Users turn this lever a quarter turn, clockwise from above, to switch a dispenser from dosing to priming. Heights are from the spout's top face, angles anticlockwise from the spout.

- Valve stem: 8.5 mm, top at 6.6, two flats above 0; while dosing, one faces the spout's tip, 2.8 mm from the axis, and one its root, 3.2 mm from the axis. A groove from −5.4 to −3.4 has a 7.7 mm neck.
- Spout: the stem stands in an 11.8 mm hole, open down to −5.6, with four V notches 0.35 mm deep, along and across the spout. Two grooves, 1.8 mm deep and reaching 8.3 mm from the axis, run from 135° to 250° and from 315° to 70°; they end the turn.

The lever should click at both ends, show the setting at a glance, and pull off by hand for cleaning. The valve alone needs about 6 N at the handle; allow 30 N against a stop. Acid splashes, steam at 121 °C. 20,000 yearly.

Clicking, snapping and stopping all in one piece calls for a plastic that bends often without cracking, so the lever is moulded in PP. Two slides form the teeth, and the sloped barbs are stripped off the core.

A socket with the stem's two unequal flats turns the valve and fits only one way round, so the handle always tells the setting. Two fingers, 0.9 mm thick and 4 mm wide, snap into the stem's groove with 0.4 mm barbs; they hold in use and let go when pulled.

Two curved pawls, 1.1 mm thick, hang in the spout's hole. Their teeth reach 0.3 mm past its wall, so they bend between the notches and rest unstrained in them.

Two lugs, each 25° long, run in the 115° grooves and leave 90° of turn. With 30 N at 22 mm, each lug takes 46 N, about 9 MPa in shear. The handle is a hollow teardrop, 22 mm long from the axis and 5 mm wide, with 1.6 mm walls.

The model, in CadQuery:

```python
"""Lever. Its socket's flats turn the valve's stem. Two fingers snap into the stem's groove (15 N to pull off), and two pawls click into the spout's hole at both ends of the turn.

Built up from z = 0 at its underside, 0.3 mm above the spout's top face. The handle points to -Y, which is along the spout while dosing; angles count from +X, so they are 90 degrees less than those from the spout.
STEM_TOP, STEM_GROOVE, PAWL_LOW and LEVER_LOW count from a level 48.4 mm below the spout's top face.
"""

from math import radians, sqrt, tan
import cadquery as cq

DRAFT = 1
PLAY = 0.2
STEM_D = 8.5
STEM_TOP = 55
STEM_FLATS, STEM_GROOVE, STEM_GROOVE_W, STEM_BARB = (-2.8, 3.2), 43, 2, 0.4  # unequal flats take the lever one way only
FINGER_T, FINGER_W, PAD_HOLE = 0.9, 4, 11.8
PAWL_T, PAWL_ARC, PAWL_LOW, DETENT, DETENT_FLANK, DETENT_H = 1.1, 44, 42.8, 0.3, 40, 1.3  # a click of 5 N at the lever
LEVER_LOW = 48.7
LEVER_L = 22
LEVER_H = 8.6
HUB_R, HANDLE_HALF, WAIST_R, CROWN_ALONG, CROWN_ACROSS = 7.5, 2.5, 20, 120, 11.5
LUG_IN, LUG_OUT, LUG_H, LUG_ARC, LUGS = 6.4, 8, 1.8, 25, (135, 315)


def spin(*corners, arc=360):
    """Revolves a half section through corners (u, v), or (u, v, radius) where they are rounded."""
    points = [c[:2] for c in corners]
    section = cq.Sketch().polygon(points + points[:1])
    for u, v, radius in (c for c in corners if len(c) == 3):
        section = section.reset().vertices(cq.selectors.NearestToPointSelector((u, v, 0))).fillet(radius)
    return cq.Workplane("XZ").placeSketch(section.reset()).revolve(arc, (0, 0, 0), (0, 1, 0))


def turn(part, angle):
    """Turns a part about the upright axis."""
    return part.rotate((0, 0, 0), (0, 0, 1), angle)


def teardrop(inset, height=0):
    """The lever seen from above: hollow flanks run from its round hub into the handle."""
    r, half, waist = HUB_R - inset, HANDLE_HALF - inset, WAIST_R + inset
    x, y = half + waist, -sqrt((r + waist) ** 2 - (half + waist) ** 2)
    shoulder_x, shoulder_y = x * r / (r + waist), y * r / (r + waist)
    end, corner = inset - LEVER_L, half - 0.4
    return (
        cq.Workplane("XY", origin=(0, 0, height))
        .moveTo(corner - half, end)
        .lineTo(half - corner, end)
        .tangentArcPoint((half, end + corner), relative=False)
        .lineTo(half, y)
        .tangentArcPoint((shoulder_x, shoulder_y), relative=False)
        .threePointArc((0, r), (-shoulder_x, shoulder_y))
        .tangentArcPoint((-half, y), relative=False)
        .lineTo(-half, end + corner)
        .tangentArcPoint((corner - half, end), relative=False)
        .close()
        .val()
    )


def lever_body(inset):
    """The lever's outer form, or the room in it; its crown falls to the tip and to both sides."""
    sides = cq.Solid.makeLoft([teardrop(inset), teardrop(inset + 10 * tan(radians(DRAFT)), 10)], True)
    crown = cq.Solid.makeTorus(CROWN_ALONG - CROWN_ACROSS, CROWN_ACROSS - inset).moved(
        cq.Location(cq.Vector(0, 0, LEVER_H - CROWN_ALONG), cq.Vector(0, 1, 0), 90)
    )
    body = cq.Workplane(obj=sides).intersect(cq.Workplane(obj=crown))
    if not inset:
        body = body.faces(">Z").edges().fillet(1.3)
    return body


socket, r, catch = STEM_TOP - LEVER_LOW, STEM_D / 2, STEM_GROOVE + STEM_GROOVE_W - LEVER_LOW
barb, back, tip = r - STEM_BARB, r + 0.05 + FINGER_T, catch - 1.4
face, foot = (PAD_HOLE - PLAY) / 2, PAWL_LOW - LEVER_LOW

flange = spin((0, 0), (9.1, 0), (9.1, 1.4, 1), (HUB_R - 0.1, 1.6, 0.8), (HUB_R - 1, 3), (0, 3))
room = lever_body(1.6).cut(cq.Workplane(obj=cq.Solid.makeCone(12.4 / 2, 12.8 / 2, LEVER_H)))
stem = (
    cq.Workplane("XY", origin=(0, sum(STEM_FLATS) / 2, 0))
    .rect(2 * STEM_D, STEM_FLATS[1] - STEM_FLATS[0] + 0.1)
    .extrude(LEVER_H, taper=0.5)
    .intersect(spin((0, 0), (r + 0.05, 0), (r, socket), (0, socket)))
)

finger = (
    cq.Workplane("YZ")
    .polyline([(r + 0.05, 0), (r + 0.05, catch + STEM_BARB + 0.05), (barb, catch), (barb, catch - 0.3), (r + 0.1, tip), (back - 0.1, tip), (back, 0)])
    .close()
    .extrude(FINGER_W / 2, both=True)
)
pawl = turn(
    spin((face - PAWL_T, 0), (face - PAWL_T + 0.1, foot), (face - 0.05, foot), (face, 0), arc=PAWL_ARC),
    -PAWL_ARC / 2,
)

# The teeth of the lever's pawls
depth = DETENT + 2 * PLAY
half = depth / tan(radians(DETENT_FLANK))
tooth = (
    cq.Workplane("XY", origin=(PAD_HOLE / 2 + DETENT, 0, foot))
    .polyline([(0, 0), (-depth, half), (-depth, -half)])
    .close()
    .extrude(DETENT_H, taper=-DRAFT / 2)
)

# The lever's two stop lugs
lug = spin((LUG_IN, -LUG_H), (LUG_OUT, -LUG_H), (LUG_OUT, 0), (LUG_IN, 0), arc=LUG_ARC)

result = (
    lever_body(0)
    .union(flange)
    .cut(room)
    .cut(stem)
    .union(finger)
    .union(finger.mirror("XZ"))
    .union(pawl)
    .union(pawl.mirror("YZ"))
    .union(tooth)
    .union(turn(tooth, 180))
)
for angle in LUGS:
    result = result.union(turn(lug, angle))
```
